- Closes the open tip of a robot's wing round a turning axle, against rain and spray. Visible. Two per robot, 400 a year.
- Datum: the axle's line, on the outer face of the bearing housing.
- Housing: four M4 threads on a 44 circle, on the vertical and horizontal lines through the axle. They begin 3 behind the datum: a 3 mm bracket that carries the housing lies between its flange and this part, flush with the datum, and the same M4 x 12 screws clamp all three. An O-ring, 25 bore and 2 cord, lies in a seat 1.5 deep and must be pressed flat to the housing's face.
- Axle: 12 in diameter, turning. A weed guard turns with it, 0.4 outside this part: a disc 34 in diameter, which the screws' heads must clear.
- Wing opening: from 40 ahead of the axle to 108 behind, and from about 45 above to 35 below. Its edge ends 5 inboard of the datum and is sealed by soft foam on this part.
- No wheel load passes through it.

Only the O-ring and soft foam bend this plate, so 1.5 mm aluminium 5052-H32 is stiff enough. The screws that hold the bracket to the housing clamp through it too, so it must be metal: plastic would creep and let them slacken. It is flat, laser cut and powder coated.

The outline is an egg of four arcs, 152 mm long and 102 mm high. It runs from 41 mm ahead of the axle to 111 mm behind, just past the wing's opening at both ends, and from 47 mm above to 55 mm below. The foam therefore has metal behind it all round.

The 16 mm bore clears the axle by 2 mm and stays well inside the O-ring's 25 mm, so the ring seals on unbroken plate. Drawn down to the housing, the plate squeezes the 2 mm cord to 1.5 mm. Four 4.5 mm holes take the M4 screws, whose 7.6 mm button heads pass the weed guard by 1.2 mm. With nothing but through holes, one cut pattern serves both wing tips.

The model, in CadQuery:

```python
"""End plate."""

import math
import cadquery as cq

SIDES = (-1, 1)  # the flanks' centres lie above and below the middle line
CLEAR = {4: 4.5, 5: 5.5, 6: 6.6}  # clearance holes, ISO 273
END_T = 1.5
END_NOSE, END_TAIL, END_FLANK_R = (-10, -4, 51), (-98, -4, 13), 150  # x, y and radius of the nose and tail arcs, and the flanks' radius
NOSE_PCD = 44
END_BORE = 16


def end_plan():
    """An egg of four arcs; x is forward, and y is up."""
    nose, tail = cq.Vector(*END_NOSE[:2]), cq.Vector(*END_TAIL[:2])
    a, b, c = END_FLANK_R - END_NOSE[2], END_FLANK_R - END_TAIL[2], (tail - nose).Length
    back = (tail - nose).normalized()
    heading = math.atan2(back.y, back.x)
    turn = math.acos((a * a + c * c - b * b) / (2 * a * c))
    centres = [nose + cq.Vector(math.cos(heading + s * turn), math.sin(heading + s * turn)) * a for s in SIDES]
    fore, aft = ([centre + (end - centre).normalized() * END_FLANK_R for centre in centres] for end in (nose, tail))
    return (
        cq.Workplane("XY")
        .moveTo(fore[0].x, fore[0].y)
        .threePointArc(nose - back * END_NOSE[2], fore[1])
        .tangentArcPoint(aft[1], relative=False)
        .threePointArc(tail + back * END_TAIL[2], aft[0])
        .tangentArcPoint(fore[0], relative=False)
        .close()
    )


plate = (
    end_plan()
    .extrude(END_T)
    .faces(">Z")
    .workplane(origin=(0, 0, 0))
    .hole(END_BORE)
    .polarArray(NOSE_PCD / 2, 0, 360, 4)
    .hole(CLEAR[4])
)

result = plate
```
